A servo motor's shaft needs a pinion that passes 11.5 mN m at its current limit and runs at up to 32,760 rpm in grease. Measured from the pinion's lower end, the 1.2 mm shaft ends at z 2.2 mm and has a flat, 0.5 mm from its axis, from z 0.15 mm upwards; the motor's bearings must not be loaded by pressing anything onto it. The driven wheel, hardened steel with 49 teeth, 0.3 mm normal module, 20° pressure angle, 15° left-hand helix and -0.45 shift, lies 9.01 mm away between z 0.6 and 1.8 mm, for a ratio of 49:9. A fixed bore of 4.2 mm surrounds the pinion. The shop can't grind hardened bores under 3 mm, and 2,000 pinions are needed a year.

The load is light: 11.5/1.40 = 8.2 N on the teeth, or roughly 3 x 8.2/(1.2 x 0.3) = 68 MPa at the root. Brass C360 bears that and needs no hardening, so the small bore keeps its size without grinding.

The pinion is turned from bar, then a broach cuts the bore with its flat, and the teeth are hobbed. The bore is 0.02 mm larger than the shaft, which leaves room for retaining compound in place of a press; the flat carries the torque. A 45° countersink lets the pinion pass over the round part of the shaft to where the flat starts.

It has 9 teeth, right-handed at 15°, shifted by +0.45 against undercutting. The tips are 3.58 mm across and clear the bore round them by 0.3 mm. Some 0.55 mm of brass remains between bore and tooth root.

CAD program (CadQuery, mm):

```python
"""Motor pinion. It slides onto the shaft as far as the end of the flat, which turns it."""

import math
import cadquery as cq


class Gear:
    def __init__(self, module, teeth, shift, helix, face, backlash, topping=0):
        self.module = module
        self.teeth = teeth
        self.shift = shift
        self.helix = helix
        self.face = face
        self.backlash = backlash
        self.topping = topping


SEAM = 0.15
FIRST_HELIX = 15
PRESSURE_ANGLE = 20
FAST_BACKLASH = 0.02
TOPPING = 0.15  # modules by which the tips are shortened; leaves them over 0.45 modules wide
MOTOR_PINION = Gear(0.3, 9, 0.45, FIRST_HELIX, 2.2, FAST_BACKLASH, TOPPING)
BOND_GAP = 0.02  # for the retaining compound in the motor pinion
MOTOR_SHAFT_D = 1.2
SHAFT_FLAT = 0.5


def pitch_radius(gear):
    return gear.module * gear.teeth / 2 / math.cos(math.radians(gear.helix))


def tip_radius(gear):
    return pitch_radius(gear) + gear.module * (1 + gear.shift - gear.topping)


def root_radius(gear):
    return pitch_radius(gear) + gear.module * (gear.shift - 1.25)


def twist(gear):
    """Degrees that the teeth wind in a millimetre of height."""
    return math.degrees(math.tan(math.radians(gear.helix)) / pitch_radius(gear))


def shaft_outline(play=0):
    """The motor's shaft with its flat."""
    radius = (MOTOR_SHAFT_D + play) / 2
    flat = SHAFT_FLAT + play / 2
    half = math.sqrt(radius**2 - flat**2)
    return cq.Workplane("XY").moveTo(flat, -half).threePointArc((-radius, 0), (flat, half)).close()


def helical_teeth(gear, z=0):
    """An involute gear that stands on z, with a tooth on +X in its lower face."""
    radius, tip, root = pitch_radius(gear), tip_radius(gear), root_radius(gear)
    angle = math.atan(math.tan(math.radians(PRESSURE_ANGLE)) / math.cos(math.radians(gear.helix)))
    base = radius * math.cos(angle)
    thickness = math.pi * radius / gear.teeth + 2 * gear.shift * gear.module * math.tan(angle) - gear.backlash
    foot = max(base, root)
    middle = (foot + tip) / 2

    def flank(r, tooth, side):
        roll = math.acos(min(base / r, 1))
        half = thickness / (2 * radius) + math.tan(angle) - angle - math.tan(roll) + roll
        turn = 2 * math.pi * tooth / gear.teeth + side * half
        return r * math.cos(turn), r * math.sin(turn)

    section = cq.Workplane("XY", origin=(0, 0, z)).moveTo(*flank(root, 0, -1))
    for tooth in range(gear.teeth):
        if tooth > 0:
            section = section.lineTo(*flank(root, tooth, -1))
        if foot > root:
            section = section.lineTo(*flank(foot, tooth, -1))
        section = (
            section.threePointArc(flank(middle, tooth, -1), flank(tip, tooth, -1))
            .lineTo(*flank(tip, tooth, 1))
            .threePointArc(flank(middle, tooth, 1), flank(foot, tooth, 1))
        )
        if foot > root:
            section = section.lineTo(*flank(root, tooth, 1))
    return section.close().twistExtrude(gear.face, twist(gear) * gear.face)


mouth = (MOTOR_SHAFT_D + BOND_GAP) / 2 + SEAM
pinion = (
    helical_teeth(MOTOR_PINION)
    .cut(shaft_outline(play=BOND_GAP).extrude(MOTOR_PINION.face))
    .cut(cq.Workplane(obj=cq.Solid.makeCone(mouth, 0, mouth)))
)

result = pinion
```
